An indoor service robot has a frame of flat plates, and this post holds two of them 208 mm apart, face to face. An M8 screw comes in on the axis at each end through a 9 mm hole in the plate, and the longest reaches 19 mm into the post. The worst-placed post carries 500 N in compression when someone leans on the robot, and about 20 N sideways in an emergency stop; at some places a tank's rounded corner passes 11.4 mm from the post's axis. Each robot has fourteen, so 1,400 are needed a year, and their mass counts.

The loads are small: 500 N on the ring left round the thread is 500/264 = 1.9 MPa, and the sideways force adds under 3 MPa. What matters is a broad, square seat for each plate and enough metal round an M8 thread.

A 20 mm round bar gives 6 mm of wall there and still clears the tank by 1.4 mm. In aluminium 6061-T6 a post weighs about 0.17 kg; in steel it would be about 0.5 kg, over 4 kg more per robot.

The bar is faced to 208 mm in the lathe, which makes the ends square to the axis, and tapped at both ends. The threads are 22 mm deep, 3 mm more than the longest screw needs. Both ends are alike, so the post cannot be fitted the wrong way round. A 0.5 mm chamfer breaks the edges.

CAD program (FreeCAD, mm):

```python
"""Frame post."""

import FreeCAD as App
import Part
from FreeCAD import Vector

PITCH = {3: 0.5, 4: 0.7, 5: 0.8, 6: 1, 8: 1.25}
TAP_DEPTH = {6: 16, 8: 22}
POST_D, POST_L = 20, 208


def turned(*profile):
    """A solid of revolution about z through points (radius, z)."""
    points = [Vector(r, 0, z) for r, z in profile]
    face = Part.Face(Part.makePolygon(points + points[:1]))
    return face.revolve(Vector(0, 0, 0), Vector(0, 0, 1), 360)


def tapped_hole(m, depth):
    """A blind thread from z = 0 down: chamfer, thread, two pitches of core hole and the drill's point."""
    core, end = (m - PITCH[m]) / 2, -depth - 2 * PITCH[m]
    return turned((0, 0), (m / 2 + 0.3, 0), (m / 2, -0.3), (m / 2, -depth), (core, -depth), (core, end), (0, end - 0.6 * core))


d = POST_D
length = POST_L
m = 8

bar = Part.makeCylinder(d / 2, length)
bar = bar.makeChamfer(0.5, [e for e in bar.Edges if isinstance(e.Curve, Part.Circle)])

hole = tapped_hole(m, TAP_DEPTH[m])
bar = bar.cut(hole.translated(Vector(0, 0, length)))
bar = bar.cut(hole.rotated(Vector(0, 0, 0), Vector(1, 0, 0), 180))

result = bar
Part.show(result)
```
